Two of these free wheels carry the rear of a 250 g floor robot, so 400,000 are needed a year. Each turns on a fixed steel pin, 2 mm across, 9 mm above a hard household floor, in an arch 7.8 mm wide at its mouth, slightly narrower higher up, and open to 10 mm above the pin. The load is 0.65 N in use and 26 N when someone leans on the robot; at 0.2 m/s the wheel makes about 210 rpm, it has to slide sideways without a fight when the robot swings round, and dust and hair are all about.

Because the wheel must slide sideways, it is bare hard ABS with no tyre. The 6 mm tread is slightly crowned and falls away at its edges, so it does not dig in during a turn.

The pin's height gives a diameter of 18 mm. A 1.4 mm web joins rim and hub and keeps the plastic thin enough for a short moulding cycle, which counts at 400,000 a year.

The hub is 6.6 mm long, a little longer than the tread is wide, so only its small ends touch the arch. About 0.5 mm stays free on each side. Under a leaning hand the bore sees 26/(2 x 6.6) = 2 MPa, so no bush is needed. At 2.2 mm it runs loosely, which suits dust.

A pocket 0.6 mm deep in one end of the hub takes the injection gate, so its stub cannot rub on the arch.

The part in FreeCAD (millimetres):

```python
"""Idler."""

import math
import FreeCAD as App
import Part
from FreeCAD import Vector

RUNNING = 2.15
WEB, GATE_PAD = 1.4, 1.8  # between hub and rim, and the land round a gate
IDLER_D = 18
IDLER_W = 6
IDLER_GATE = (1.75, 0, IDLER_W / 2 - 0.3)  # in a pocket of the hub's end, 0.6 under the thrust face


def turned(points):
    """A section of (r, z) points revolved about z."""
    outline = [Vector(x, 0, z) for x, z in points]
    face = Part.Face(Part.makePolygon(outline + outline[:1]))
    return face.revolve(Vector(0, 0, 0), Vector(0, 0, 1), 360)


def lead_in(d, z, size=0.3):
    """Chamfers the mouth of a hole that runs from z up."""
    depth = size + 0.05
    return Part.makeCone(d / 2 + size, d / 2 + size - depth, depth, Vector(0, 0, z))


def bore(d, z0, z1):
    hole = Part.makeCylinder(d / 2, z1 - z0, Vector(0, 0, z0))
    return hole.fuse(lead_in(d, z0, 0.2))


def pocket(x, y, w, l, z0, z1, taper):
    """A slot across the hub's end, l wide at z0 and narrowing toward z1."""
    a = l / 2
    b = a - abs(z1 - z0) * math.tan(math.radians(taper))
    x0 = x - w / 2
    outline = [
        Vector(x0, y - a, z0),
        Vector(x0, y + a, z0),
        Vector(x0, y + b, z1),
        Vector(x0, y - b, z1),
    ]
    face = Part.Face(Part.makePolygon(outline + outline[:1]))
    return face.extrude(Vector(w, 0, 0))


r, w = IDLER_D / 2, IDLER_W / 2
side = [(0, w + 0.3), (2.3, w + 0.3), (2.4, WEB / 2), (r - 1.6, WEB / 2), (r - 1.5, w), (r - 0.5, w), (r - 0.05, w - 0.8), (r, 0)]
idler = turned(side + [(x, -z) for x, z in side[-2::-1]])
idler = idler.cut(bore(RUNNING + 0.05, -w - 0.3, w + 0.3))
# the slot runs from inside the bore out past the hub
idler = idler.cut(pocket(IDLER_GATE[0], IDLER_GATE[1], 2 * IDLER_GATE[0], GATE_PAD, w + 0.3, IDLER_GATE[2], 5))

result = idler
Part.show(result)
```
